Customers bolt their own grippers to a 100 kg robot. This part joins the last reducer to them.

- z = 0 is the tool's face. It must follow ISO 9409-1-125-6-M10: 160 mm rim, 80 mm centring recess, six M10 on a 125 mm circle and a 10 mm pin hole on the same circle.
- The reducer's output face lies at z = 28. Its round end is 129.96 mm across and may be used for centring.
- The reducer has twelve M10 threads, 20 mm deep, on a 102 mm circle, every 30°. A 10 mm pin stands out 10 mm at radius 40, midway in angle between two threads. Its head is relieved toward the axis, so it fixes only the angle and leaves the centring to the round end.
- Nothing may stand proud of the tool's face.
- Peak loads: 2,500 N m bending and 1,500 N m about the axis.
- A 6 mm gauge pin enters from the side, at z = 20, for zeroing.
- Tools are changed often. Factory air; 100 a year.

Threads that are used again and again, under 2,500 N m, call for steel. The flange is turned from 42CrMo4, drilled and blackened.

The tool's side is set by the standard. The 160 mm rim is 10 mm thick, and behind it the body drops to 146 mm. On the reducer's side a 130 mm register, 4 mm deep, centres the part, and a reamed hole takes the pin.

The two screw patterns are close together, at radii of 62.5 and 51 mm. Each tool thread therefore lies midway between two reducer screws, which leaves about 5 mm of metal between a thread and the nearest counterbore. The counterbores are 17.5 mm wide and 13 mm deep, so M10 heads lie 3 mm below the face. With 15 mm under the heads, M10 × 30 screws reach 15 mm into the reducer.

The tool's threads are 16 mm deep. A 63 mm hole through the middle removes weight, and a 6 mm side hole takes the gauge.

The model, in CadQuery:

```python
"""Tool flange."""

import math
import cadquery as cq

BREAK = 0.4
FLANGE_T = 28
TOOL_RIM, TOOL_D, TOOL_CIRCLE, TOOL_BORE = 160, 146, 125, 80
WRIST_OUT = 130
WRIST_BOLT_CIRCLE = 102
WRIST_PIN = 40
BORE = 63
RIM_T = 10
BORE_STEP = 8
LENGTH = FLANGE_T + 4


def blind_hole(d, depth, pilot, pilot_depth):
    """A blind hole's cutter, with its mouth at the origin and its drilled point towards +z."""
    r, core = d / 2, pilot / 2
    points = [(0, -0.5), (r, -0.5), (r, depth), (core, depth)]
    if pilot_depth > depth:  # drilled beyond the thread or the reamed length
        points.append((core, pilot_depth))
    points.append((0, pilot_depth + core * math.tan(math.radians(31))))
    return cq.Workplane("XZ").polyline(points).close().revolve(360, (0, 0), (0, 1))


# Turned piece, each outer edge broken
profile = [
    (TOOL_RIM / 2 - BREAK, 0),
    (TOOL_RIM / 2, BREAK),
    (TOOL_RIM / 2, RIM_T - BREAK),
    (TOOL_RIM / 2 - BREAK, RIM_T),
    (TOOL_D / 2, RIM_T),
    (TOOL_D / 2, LENGTH - BREAK),
    (TOOL_D / 2 - BREAK, LENGTH),
    (WRIST_OUT / 2 + BREAK, LENGTH),
    (WRIST_OUT / 2, LENGTH - BREAK),
    (WRIST_OUT / 2, FLANGE_T),
    (BORE / 2 + BREAK, FLANGE_T),
    (BORE / 2, FLANGE_T - BREAK),
    (BORE / 2, BORE_STEP + BREAK),
    (BORE / 2 + BREAK, BORE_STEP),
    (TOOL_BORE / 2, BORE_STEP),
    (TOOL_BORE / 2, BREAK),
    (TOOL_BORE / 2 + BREAK, 0),
]
body = cq.Workplane("XZ").polyline(profile).close().revolve(360, (0, 0), (0, 1))

# Counterbored holes for the bolts into the wrist's output
body = (
    body.faces("<Z")
    .workplane(origin=(0, 0, 0))
    .polarArray(WRIST_BOLT_CIRCLE / 2, 15, 360, 12)
    .cboreHole(11, 17.5, 13)
)

# M10 threads for the tool
thread = blind_hole(10, 16, 8.5, 20.5).val()
threads = (
    cq.Workplane("XY")
    .polarArray(TOOL_CIRCLE / 2, 30, 360, 6)
    .eachpoint(lambda loc: thread.moved(loc), useLocalCoordinates=True)
)

# Dowel holes for the tool and the wrist
tool_dowel = blind_hole(10, 11, 9.7, 13).translate((-TOOL_CIRCLE / 2, 0, 0))
wrist_dowel = (
    blind_hole(10, 11, 9.7, 11)
    .rotate((0, 0, 0), (1, 0, 0), 180)
    .translate((WRIST_PIN, 0, FLANGE_T))
)

# One of a pair across a joint: a gauge with two pins enters both when the axis stands at zero
zero_hole = (
    blind_hole(6, 8, 5.7, 8)
    .rotate((0, 0, 0), (0, 1, 0), -90)
    .translate((TOOL_D / 2, 0, 20))
)

result = body.cut(threads).cut(tool_dowel).cut(wrist_dowel).cut(zero_hole)
```
